The display and lamps of a driverless stacker sit in a box before its mast. This part is the box's top, front and bottom. Datum: drive-end face of the mast tie, centre plane, box's lower edge.

- Tie: 10 thick, 232 high, M4 threads in its upper and lower edges at y = ±100, 5 behind the face.
- Side plates, 2 thick, stand outside y = ±128.
- The front leans back 5° and starts 187 from the tie.
- Display: body 191 × 137, centred 92 up the front, M4 screws at 210 × 120.
- Warning lamp: 22 mm neck with anti-turn nib, 196 up the front.
- Beacon: 22 mm neck on top, 71 out.
- Obstacle lidar below: plug 81 out, M4 screws at y = ±42.
- Another lidar's lead passes the top 13 out in a 20 mm grommet, and stays when the box slides off.
- 400 a year.

Three faces in a row make a U, so one 2 mm DC01 blank with two bends does the job. At 400 a year that needs no tool of its own. The separate sides are welded on.

The box is 237 mm high outside, so its inside is 233 mm, 1 mm more than the tie. At 232 mm inside there would be no play for paint and the bends' tolerance, and the box wouldn't slip over the tie. The box rests on the tie's upper edge, and the lower screws draw the bottom sheet up. The side plates' designer is asked to make them 237 mm high too. Top and bottom run 2 mm past the tie's back, with 4.5 mm holes for the M4 screws.

The front has the display's window and its four screw holes. Above them is a 22.3 mm hole with a notch that keeps the lamp from turning. Top and bottom have one 22.3 mm hole each for beacon and lidar plug. The lidar's screws need threads that 2 mm sheet cannot give, so two 5.4 mm holes take clinch nuts.

For the lead that stays behind, the top has a 20 mm slot open to the rear, widened at its mouth. The hood slides off without unplugging that lidar.

CAD program (FreeCAD, mm):

```python
"""Head hood. The tie's drive-end face lies at x = -157 and the hood's front looks to -x; z = 0 is the box's lower edge."""

import math
import FreeCAD as App
import Part
from FreeCAD import Vector

SIDES = (1, -1)
PASS = {3: 3.4, 4: 4.5, 5: 5.5, 6: 6.6, 8: 9, 10: 11, 12: 13.5}  # ISO 273 medium
PANEL_HOLE, PANEL_NOTCH = 22.3, (3.2, 13)  # IEC 60947-5-1
SHEET = 2  # thickness; the bends' inside radius is twice this
HEAD_HALF = 130
HEAD_H = 237  # 233 inside, 1 more than the tie, so that the painted box slips over it
HEAD_X = -344
HEAD_LEAN = 5
HEAD_BACK = -145
BEACON_X, HEAD_LIDAR_X, SPOT_UP = -228, -238, 196
SCREEN_UP = 92
SCREEN_CUT = (192, 138)
SCREEN_HOLES = (210, 120)
HOOD_SCREW_Y = 100
NAV_X = -170
LIDAR_EARS = 84
HOOD_GROMMET = (20, 16)
WALL_T = 10
RAIL_D = 94
OUTER_X = -100
WALL_X = OUTER_X - RAIL_D / 2 - WALL_T


def tan(degrees):
    return math.tan(math.radians(degrees))


def block(inset, radius):
    """The hood's full block, inset at the bottom, front and top, with its front edges rounded."""
    half = HEAD_HALF - SHEET
    foot = HEAD_X + inset / math.cos(math.radians(HEAD_LEAN))
    low, high = inset, HEAD_H - inset
    points = [(HEAD_BACK, low), *[(foot + z * tan(HEAD_LEAN), z) for z in (low, high)], (HEAD_BACK, high), (HEAD_BACK, low)]
    section = Part.Face(Part.makePolygon([Vector(x, -half, z) for x, z in points]))
    solid = section.extrude(Vector(0, 2 * half, 0))
    front = [e for e in solid.Edges if e.BoundBox.YLength > 1 and e.CenterOfMass.x < HEAD_BACK - 1]
    return solid.makeFillet(radius, front)


HEAD_FACE = App.Placement(Vector(HEAD_X, 0, 0), App.Rotation(Vector(0, 1, 0), HEAD_LEAN))  # from the head's lower edge

hood = block(0, 3 * SHEET).cut(block(SHEET, 2 * SHEET))

# front openings, drawn upright about x = 0 and then leaned with the face
reach = SHEET + 1
width, height = SCREEN_CUT
screen = Part.makeBox(2 * reach, width, height, Vector(-reach, -width / 2, SCREEN_UP - height / 2))
screen = screen.makeFillet(2, [e for e in screen.Edges if e.BoundBox.XLength > 1])
openings = [
    Part.makeCylinder(PASS[4] / 2, 2 * reach, Vector(-reach, s * SCREEN_HOLES[0] / 2, SCREEN_UP + t * SCREEN_HOLES[1] / 2), Vector(1, 0, 0))
    for s in SIDES
    for t in SIDES
]
openings.append(Part.makeCylinder(PANEL_HOLE / 2, 2 * reach, Vector(-reach, 0, SPOT_UP), Vector(1, 0, 0)))
openings.append(Part.makeBox(2 * reach, *PANEL_NOTCH, Vector(-reach, -PANEL_NOTCH[0] / 2, SPOT_UP)))
front = screen.multiFuse(openings)
front.Placement = HEAD_FACE
hood = hood.cut(front)

holes = [Part.makeCylinder(PASS[4] / 2, HEAD_H, Vector(WALL_X + WALL_T / 2, s * HOOD_SCREW_Y, 0)) for s in SIDES]
holes.append(Part.makeCylinder(PANEL_HOLE / 2, SHEET, Vector(BEACON_X, 0, HEAD_H - SHEET)))
holes.append(Part.makeCylinder(PANEL_HOLE / 2, SHEET, Vector(HEAD_LIDAR_X, 0, 0)))

# open to the rear: the grommet stays on the other lidar's lead
r = HOOD_GROMMET[0] / 2
z = HEAD_H - SHEET
sides = Part.makePolygon([
    Vector(NAV_X, -r, z),
    Vector(HEAD_BACK - SHEET, -r, z),
    Vector(HEAD_BACK, -r - SHEET, z),  # lead-in
    Vector(HEAD_BACK, r + SHEET, z),
    Vector(HEAD_BACK - SHEET, r, z),
    Vector(NAV_X, r, z),
])
end = Part.Arc(Vector(NAV_X, r, z), Vector(NAV_X - r, 0, z), Vector(NAV_X, -r, z)).toShape()
holes.append(Part.Face(Part.Wire(sides.Edges + [end])).extrude(Vector(0, 0, SHEET)))

holes += [Part.makeCylinder(5.4 / 2, SHEET, Vector(HEAD_LIDAR_X, s * LIDAR_EARS / 2, 0)) for s in SIDES]  # M4 clinch nuts

result = hood.cut(holes).removeSplitter()
Part.show(result)
```
